- The brand's shield on the front of a spa robot's lid; it should catch the eye in a product photo.
- Sits in a recess 0.8 mm deep. Datum: the recess's lower end, on the centre line.
- Recess, seen from the front: round at the bottom, with a radius of 12.5 mm, flaring to a width of about 48 at the top, some 32 high; sides curved, upper edge slightly hollow.
- The lid's surface is curved: radius 133 mm in side view; across, it falls back by 1.6 mm at 20 mm from the centre.
- No load but handling. Sun, chlorinated water, 5 to 40 °C.
- 30,000 a year.

A bright metal look at moulding cost means plated plastic, and ABS is the usual resin for chrome. The blank is moulded, then plated with about 40 µm: 20 of copper, 20 of nickel and a thin flash of chrome. Half of that would do indoors, but chlorinated water would soon pit it.

Front and back both follow the lid's curve, so the badge beds evenly on its adhesive. It is about 1.5 mm thick: 0.8 fills the recess and 0.7 stands proud, enough for its edge to catch the light.

The outline keeps the shield's curved sides, set in by 1.5 to 1.6 mm from the recess. That leaves an even dark line along them and ample room for the plating. The upper edge is a shallow hollow arc of 150 mm radius, which gives the shield two raised corners. These are rounded to 1 mm: as points of 65° that stand 0.7 mm proud they could scratch a hand, and the plating would build up and burn on them.

The mould parts along the edge of the curved back and opens straight forward. The rim has 1° of draft, narrowing to the front; a straight one would drag in the mould. The gate is at the lower edge.

The front edge is rounded to 0.5 mm all round, also for the sake of hands and plating. The back's edge stays sharp, as the mould parts there. It lies at the bottom of the recess, out of a hand's reach, and the adhesive takes up what the plating builds up on it.

The model, in CadQuery:

```python
"""Badge, drawn in its place on the robot: x to the rear, z up. The recess's lower end lies at (-25, 0, 73), on the lid's surface."""

import math
import cadquery as cq

SWEEP = -1  # as a corner's radius: as round as its neighbours allow


def both(half):
    """An outline from its half on the +y side."""
    return [*half, *((p[0], -p[1], *p[2:]) for p in reversed(half) if p[1])]


DOME, DOME_R, DOME_HALF, DOME_SIDE_R = (108, 72), 133, 90, 68
BADGE = both([(112, 25.5), (92, 19.5, SWEEP), (73, 7, SWEEP)])  # z, y
BADGE_DEPTH = 0.8
BADGE_DRAFT, CORNER_R, EDGE_R = 1, 1, 0.5  # the rim's draft; the roundings spare hands and let the plating lie evenly

FRONT = cq.Plane(origin=(0, 0, 0), xDir=(0, 0, 1), normal=(-1, 0, 0))  # the front view, as (z, y)


def slope(angle):
    return math.tan(math.radians(angle))


def outline(points, grow=0.0, z=0.0):
    """A closed wire in the front view through (x, y) or (x, y, corner radius), grown all round; convex, counterclockwise."""
    at = [cq.Vector(p[0], p[1]) for p in points]
    wire = cq.Workplane(FRONT).workplane(offset=z)
    for k, point in enumerate(points):
        before, after = at[k] - at[k - 1], at[(k + 1) % len(at)] - at[k]
        a, b = before.normalized(), after.normalized()
        turn = math.atan2(a.cross(b).z, a.dot(b))
        out = (cq.Vector(a.y, -a.x) + cq.Vector(b.y, -b.x)).normalized()
        tip, half = at[k] + out * (grow / math.cos(turn / 2)), math.tan(turn / 2)
        r = point[2] if len(point) > 2 else 0
        r = 0.48 * min(before.Length, after.Length) / half if r == SWEEP else r
        r = max(r + grow, 0.3) if r else 0
        start, end = tip - a * (r * half), tip + b * (r * half)
        wire = wire.lineTo(start.x, start.y) if k else wire.moveTo(start.x, start.y)
        if r:
            middle = tip - out * (r * (1 / math.cos(turn / 2) - 1))
            wire = wire.threePointArc((middle.x, middle.y), (end.x, end.y))
    return wire.close().val()


def slab(points, z0, z1, draft, grow=0.0):
    """That outline drawn from z0 to z1; it narrows on the way by the draft."""
    return cq.Solid.makeLoft([outline(points, grow, z0), outline(points, grow - abs(z1 - z0) * slope(draft), z1)], True)


def dome(grow=0.0):
    """The dome's whole round, with sides that lean a little."""
    crown = [
        (DOME[0] - DOME_SIDE_R - (DOME_R - DOME_SIDE_R + grow) * math.cos(a), (DOME_HALF + grow) * math.sin(a))
        for a in (math.radians(k * 88 / 8) for k in range(-8, 9))
    ]
    return (
        cq.Workplane("XY")
        .workplane(offset=DOME[1])
        .spline(crown)
        .lineTo(DOME[0], crown[-1][1] + 3)
        .lineTo(DOME[0], crown[0][1] - 3)
        .close()
        .revolve(360, (DOME[0], 0), (DOME[0], 1))
        .rotate((DOME[0], 0, DOME[1]), (DOME[0], 1, DOME[1]), -90)
    )


hollow = cq.Solid.makeCone(150, 150 + 14 * slope(BADGE_DRAFT), 14, cq.Vector(103 + 150, 0, 17)).moved(cq.Location(FRONT))

badge = (
    cq.Workplane(obj=slab(BADGE, 18, 30, BADGE_DRAFT, -1.5))
    .cut(hollow)  # the hollow upper edge
    .edges("<Y or >Y")
    .fillet(CORNER_R)  # the two raised corners
    .intersect(dome(0.7))
    .faces("<X")
    .edges()
    .fillet(EDGE_R)  # the front edge, before the back is cut
    .cut(dome(0.04 - BADGE_DEPTH))
)

result = badge
```
